Design the bracket that joins a prosthetic foot's keel spring to its ankle hinge. From the hinge axis, x forward and z up: a 9.97 mm hinge pin is held here between two bush flanges 23 mm apart, on ankle cheeks that stand 25 mm apart and reach 12 mm below the axis; a second such pin, 42.2 mm long and clamped by end screws, lies at x -20.5, z -2 and carries a 16.8 mm wide bush in a yoke that needs 27 mm fore and aft. The keel spring, 30 mm wide, lies flat at z -26, is bolted by two M8 screws at x -46, y ±8, must flex freely ahead of them and needs a second support near x 16; a soft bumper sits on top at x -38.5, with a barbed 3 mm peg at x -49.5. Rated loads are 10.1 kN on the hinge pin, 8.8 kN on the rear pin and 1,600 N upward at x -50 at heel strike, outdoors, for 1,500 feet a year.

Two pins and a spring seat must stay true to each other under 10 kN at low weight, so I mill the carrier from 7075-T6 and hard anodise it. Half the outline is cut from each side, with both pin bores in one set-up.

The nose is 22.8 mm wide and leaves 0.1 mm at each bush flange; a set screw from the front locks the hinge pin. The rear bosses are 42.4 mm over their faces, 0.2 mm more than the pin, so the end screws clamp them. Between them a 17 mm slot takes yoke and bush.

Underneath, a vault frees the spring from x -35 to 13.5, and a rounded foot carries it ahead of that. The tail gives the M8 threads 12 mm, and a shallow pocket holds the bumper.

The weak spot is the neck between the vault and the corner behind the bosses, 6.4 × 13 mm in all over the two walls beside the slot. At heel strike 1,600 N × 21.6 mm gives about 390 MPa there, too much for fatigue, so it must grow before release: a flatter vault that leaves 11 mm instead of 6.4 brings it down to about 130 MPa.

CAD program (CadQuery, mm):

```python
"""Carrier."""

import math
import cadquery as cq

PEG_D = 3
BOSS_X, BOSS_Z = -20.5, -2  # rear pin
CHEEK_FOOT = -12
CHEEK_PLAY = 0.5
M4 = 4
M8 = 8
PIN_D = 10
PIN_LEAD = 0.3
NOSE_R, NOSE_W, BOSS_R, BOSS_W, SADDLE_Z = 11.5, 22.8, 9.5, 42.4, 5.3
BASE_W, BASE_Z, BASE_BACK, BASE_FRONT, TAIL_Z, CORNER_R = 30, -26, -56, 20, -14, 4.2
FOOT_R, FOOT_H, LEG_SLOPE = 4, 5.5, 45  # the leg, whose rounded foot bears on the keel spring
VAULT = [(-35, 0), (-23, 12.5, 10), (6, 8, 14), (13.5, 0)]  # x, height, blend
LINK_SLOT_X, LINK_SLOT_W, LINK_SLOT_R = (-33.5, -6.4), 17, (CORNER_R, 3.2)
BOLT_X = -46
BOLT_Y = 8
SET_SCREW_SINK_D = 5
BUMPER_X = (-41.5, -35.5)
BUMPER_W = 18
BUMPER_PAD_X = -52
BUMPER_PAD_W = 6.4
POCKET_DEPTH = 1.5
POCKET_R = 2.2
BUMPER_PEG_X = -49.5
BARB_ROOM_D = 5
BARB_ROOM_DEPTH = 8.8


def tan(degrees):
    return math.tan(math.radians(degrees))


def outline(corners):
    """A sketch through corners (u, v) or (u, v, radius)."""
    sketch = cq.Sketch().face(cq.Wire.makePolygon([cq.Vector(c[0], c[1], 0) for c in corners], close=True))
    for u, v, radius in (c for c in corners if len(c) == 3):
        sketch.vertices(cq.selectors.NearestToPointSelector((u, v, 0))).fillet(radius).reset()
    return sketch


def mirrored(corners):
    """Half an outline, closed by its image across the first axis."""
    return corners + [(u, -v, *blend) for u, v, *blend in corners[::-1]]


def drilled(d, depth, point=118):
    """A blind hole up from z = 0, ending in the drill's point."""
    return (
        cq.Workplane("XZ")
        .polyline([(0, 0), (d / 2, 0), (d / 2, depth), (0, depth + d / 2 * tan(90 - point / 2))])
        .close()
        .revolve(360, (0, 0), (0, 1))
    )


def on_leg(z):
    """A place (x, z) on the sloping front of the carrier's leg."""
    return BASE_FRONT - (z - BASE_Z - FOOT_H) / tan(LEG_SLOPE), z


def base_side():
    """The carrier's wide part: the seat on the spring, the vault, the leg, the ledges under the cheeks, and the tail."""
    ledge, vault = CHEEK_FOOT - CHEEK_PLAY, [(x, BASE_Z + high, *blend) for x, high, *blend in VAULT]
    return outline([
        (BASE_BACK, BASE_Z, 1), *vault, (BASE_FRONT, BASE_Z, FOOT_R),
        (*on_leg(BASE_Z + FOOT_H), 3), on_leg(ledge), (BOSS_X + BOSS_R, ledge, BOSS_R),
        (BOSS_X + BOSS_R, BOSS_Z), (BOSS_X - BOSS_R, BOSS_Z),
        (BOSS_X - BOSS_R, TAIL_Z, CORNER_R), (BASE_BACK, TAIL_Z, 2),
    ])


def nose():
    """The carrier's narrow part, which lies between the cheeks."""
    ledge, chin = CHEEK_FOOT - CHEEK_PLAY, on_leg(-NOSE_R / 2)
    body = (
        cq.Workplane("XZ")
        .polyline([(BOSS_X, ledge), on_leg(ledge), chin, (0, SADDLE_Z), (BOSS_X, SADDLE_Z)])
        .close()
        .extrude(NOSE_W / 2, both=True)
        .union(cq.Workplane("XZ").circle(NOSE_R).extrude(NOSE_W / 2, both=True))
        .union(cq.Workplane("XZ").center(BOSS_X, BOSS_Z).circle(BOSS_R).extrude(NOSE_W / 2, both=True))
    )
    across = body.edges("|Y")
    saddle = across.filter(lambda edge: abs(edge.Center().z - SADDLE_Z) < 0.1).vals()
    throat = across.edges(cq.selectors.NearestToPointSelector((chin[0], 0, chin[1]))).vals()
    return body.newObject([*saddle, *throat]).fillet(CORNER_R)


def bumper_plan():
    (x0, x1), head, pad = BUMPER_X, BUMPER_W / 2, BUMPER_PAD_W / 2
    half = [(x1, head, POCKET_R), (x0, head, POCKET_R), (x0, pad, POCKET_R), (BUMPER_PAD_X, pad, POCKET_R)]
    return outline(mirrored(half))


def link_slot():
    return outline(mirrored([(x, LINK_SLOT_W / 2, r) for x, r in zip(LINK_SLOT_X, LINK_SLOT_R)]))


carrier = (
    cq.Workplane("XZ")
    .placeSketch(base_side())
    .extrude(BASE_W / 2, both=True)
    .union(nose())
    .union(cq.Workplane("XZ").center(BOSS_X, BOSS_Z).circle(BOSS_R).extrude(BOSS_W / 2, both=True))
    .cut(cq.Workplane("XZ").pushPoints([(BOSS_X, BOSS_Z), (0, 0)]).circle(PIN_D / 2).extrude(BOSS_W, both=True))
)
carrier = (
    carrier.edges("%CIRCLE")
    .filter(lambda edge: abs(2 * edge.radius() - PIN_D) < 0.001)
    .chamfer(PIN_LEAD)
)
carrier = (
    carrier.cut(cq.Workplane("XY").placeSketch(link_slot()).extrude(-BASE_Z, both=True))
    .cut(
        cq.Workplane("XY", origin=(0, 0, TAIL_Z - POCKET_DEPTH))
        .placeSketch(bumper_plan())
        .extrude(2 * POCKET_DEPTH)
    )
    .copyWorkplane(cq.Workplane("XY", origin=(0, 0, TAIL_Z)))
    .pushPoints([(BOLT_X, -BOLT_Y), (BOLT_X, BOLT_Y)])
    .hole(M8)
)

# for the bumper's peg and its barb
carrier = carrier.cut(drilled(BARB_ROOM_D, BARB_ROOM_DEPTH).translate((BUMPER_PEG_X, 0, BASE_Z))).cut(
    cq.Workplane("XY", origin=(BUMPER_PEG_X, 0, BASE_Z)).circle(PEG_D / 2).extrude(TAIL_Z - BASE_Z)
)

# set screw on the hinge pin
carrier = (
    carrier.copyWorkplane(cq.Workplane("YZ", origin=(NOSE_R, 0, 0)))
    .pushPoints([(0, 0)])
    .cskHole(M4, SET_SCREW_SINK_D, 90, depth=NOSE_R)
)

result = carrier
```
